Small bracket for a photo sensor that tells a robot gripper whether it holds a panel. One per gripper, 40 a year.

Take the gripper's centre axis and the top of the mounting plate as datum.
- The plate has M4 threads 519 and 534 mm out from the axis, and ends at 544 mm.
- The sensor has two M3 threads 20 mm apart and is 16 mm deep. Its lens lies between them, 6 mm from the lower one and 7 mm to the side. It looks square away from its mounting face.
- Its beam must slant inward and cross the panel's top face, 151 mm below the datum, about 390 mm from the axis.

A panel corner can catch the bracket's free end with about 150 N. It must spring back afterwards, or the beam will miss. Packing-hall dust, no wet.

The beam's slope sets the shape. A strip lies on the plate, passes its edge and bends down by 68°. A sensor on its inner face then looks 22° below level and meets the panel's top close to 390 mm from the axis.

The knock sets the material. The strip is 22 × 3 mm and the leg 96 mm long, so 150 N gives about 14.5 N m at the bend, or 440 MPa. Mild steel would stay bent. Wear steel of 450 HB yields far above that and springs back.

Such hard plate cracks in a tight bend. It is therefore laser-cut along the rolling direction and bent across it over a round punch, with a 9 mm inner radius, three times the thickness. The bend starts about 2 mm beyond the plate's edge. Zinc flake protects it.

Holes are 4.5 mm for the M4 screws and 3.4 mm for the sensor's M3.

The part in OpenSCAD (millimetres):

```openscad
// Sensor arm.

$fn = 96;
eps = 0.01;

function polar(r, angle) = [r * cos(angle), r * sin(angle)];

clear_3 = 3.4;
clear_4 = 4.5;

w = 22;
t = 3;
r = 9;
y = [510, 554];
length = 96;
angle = 68;
holes = [519, 534];
sensor_at = [68, 88];

sensor_knee = [-y[1], t];
sensor_way = polar(1, 180 + angle);

// The points of the bend at a radius, from the flat leg to the sloping one.
function bend(radius, steps = 24) =
    let (centre = sensor_knee + (r + t) * [tan(angle / 2), -1])
    [for (i = [0:steps]) centre + polar(radius, 90 + angle * i / steps)];

// The section of the sheet, in y and z.
module folded() {
    outer_end = sensor_knee + length * sensor_way;
    inner_end = outer_end + polar(t, angle - 90);
    inner_bend = bend(r);

    polygon(concat(
        [[-y[0], t]],
        bend(r + t),
        [outer_end, inner_end],
        [for (i = [len(inner_bend) - 1:-1:0]) inner_bend[i]],
        [[-y[0], 0]]
    ));
}

// Places children on the outside of the sloping leg: -y runs down the leg, z points out of it.
module sensor_face() {
    translate([0, sensor_knee[0], sensor_knee[1]])
        rotate([angle, 0, 0])
            children();
}

difference() {
    rotate([90, 0, 90])
        linear_extrude(height = w, center = true)
            folded();

    for (h = holes)
        translate([0, -h, -eps])
            cylinder(d = clear_4, h = t + 2 * eps);

    sensor_face()
        for (u = sensor_at)
            translate([0, -u, -t - eps])
                cylinder(d = clear_3, h = t + 2 * eps);
}
```
